Folding propeller blades turn on this part. It sits round an M6 bolt between a hub and a top plate.

- The bolt, tightened to 5 kN, must lock hub, part and plate solid, yet leave the blade free to turn by hand.
- Stack beside the part, from the hub upward: slip washer 0.5 mm, blade eye 6.5 mm, slip washer 0.5 mm, rubber washer 1.5 mm. All have 9.2 mm holes.
- The rubber gives the folding friction and should end up squeezed by about a fifth.
- A turning blade pulls sideways with 1.9 kN at full speed.
- Wet, with pesticide mist; no lubrication.
- 2,400 a year.

Length is the size that matters, because it fixes both the blade's freedom and its friction. The washers and eye add up to 7.5 mm, and the rubber squeezed to 1.2 mm makes 8.7. At that length the bolt's force goes through the bush, and only the rubber presses on the blade.

The outside is 9 mm, 0.2 under the blade's hole. The blade's pull then spreads over 9 × 6.5 mm, 32 MPa on the eye. The bore is 6.1 mm, close on the bolt, so the blade can't shift sideways and unbalance the rotor.

The ring's section is 34 mm², so 5 kN presses it with 145 MPa. Plastic would creep under that and slacken the bolt. Stainless 303 holds it, resists the spray and turns quickly from bar.

The part in CadQuery (millimetres):

```python
"""Pivot bush."""

import cadquery as cq

PAD_H = 9
WASHER_T = 0.5
ROOT_T = 6.5
PIVOT_BUSH_D = 9
PIVOT_HOLE = 6.1
DRAG_SET = 1.2
DRAG_Z = PAD_H + 2 * WASHER_T + ROOT_T
HUB_PLATE_Z = DRAG_Z + DRAG_SET

d = PIVOT_BUSH_D
bore = PIVOT_HOLE
length = HUB_PLATE_Z - PAD_H

result = cq.Workplane("XY").circle(d / 2).circle(bore / 2).extrude(length)
```
